Two struts steady the tail boom of a small helicopter against sideways thrust and shaking. Each spans 789.4 mm between the centres of its end bolts. A fitting at each end puts its shoulder 22 mm from the bolt's centre, and a plug 7.92 mm across and 16 mm long reaches in from there. With the tail rotor pushing 30 N sideways, one strut is pulled and the other pressed with about 190 N. Mass behind the mast must be kept low. The struts hang in the open, in spray and near the exhaust's outlet. We build 240 a year.

A strut this long fails by buckling, so it needs stiffness far from its axis and little mass: a thin tube. The fittings' plugs suit an 8 mm bore with 0.04 mm all round for adhesive. With a 1 mm wall the outside is 10 mm.

Its second moment of area is π/64 × (10⁴ − 8⁴) = 290 mm⁴. Pinned at both ends over 789 mm, it buckles at π² × 69,000 × 290 / 789² = 317 N, against the 190 N asked.

The tube is drawn 6061, sawn to 789.4 − 2 × 22 = 745.4 mm and anodised. It has no holes or flattened ends, which would weaken it, because the fittings carry the bolts.

The part in build123d (millimetres):

```python
"""Brace."""

from functools import cache
from build123d import *

BRACE_BAR = (-260, 338)
BRACE_BAR_HALF = 96
BOOM_Z = 490
EAR_HALF = 7
PINCH_Z = 31
BRACE_X = -1035
BRACE_D, BRACE_EYE, BRACE_EYE_T = 10, 22, 4


@cache
def make_ring(inside, outside, height, ease=0):
    """A round tube along Z that stands on z = 0, or a rod where inside is 0."""
    with BuildPart() as ring:
        with BuildSketch():
            Circle(outside / 2)
            if inside:
                Circle(inside / 2, mode=Mode.SUBTRACT)
        extrude(amount=height)
        if ease:
            chamfer(ring.edges().filter_by(GeomType.CIRCLE).sort_by(SortBy.RADIUS)[:2], ease)
    return ring.part


BRACE_ENDS = [Vector(BRACE_X, EAR_HALF + BRACE_EYE_T / 2, BOOM_Z - PINCH_Z), Vector(BRACE_BAR[0], BRACE_BAR_HALF + BRACE_EYE_T / 2, BRACE_BAR[1])]  # on the left
BRACE_SPAN = (BRACE_ENDS[1] - BRACE_ENDS[0]).length

result = make_ring(BRACE_D - 2, BRACE_D, BRACE_SPAN - 2 * BRACE_EYE)
```
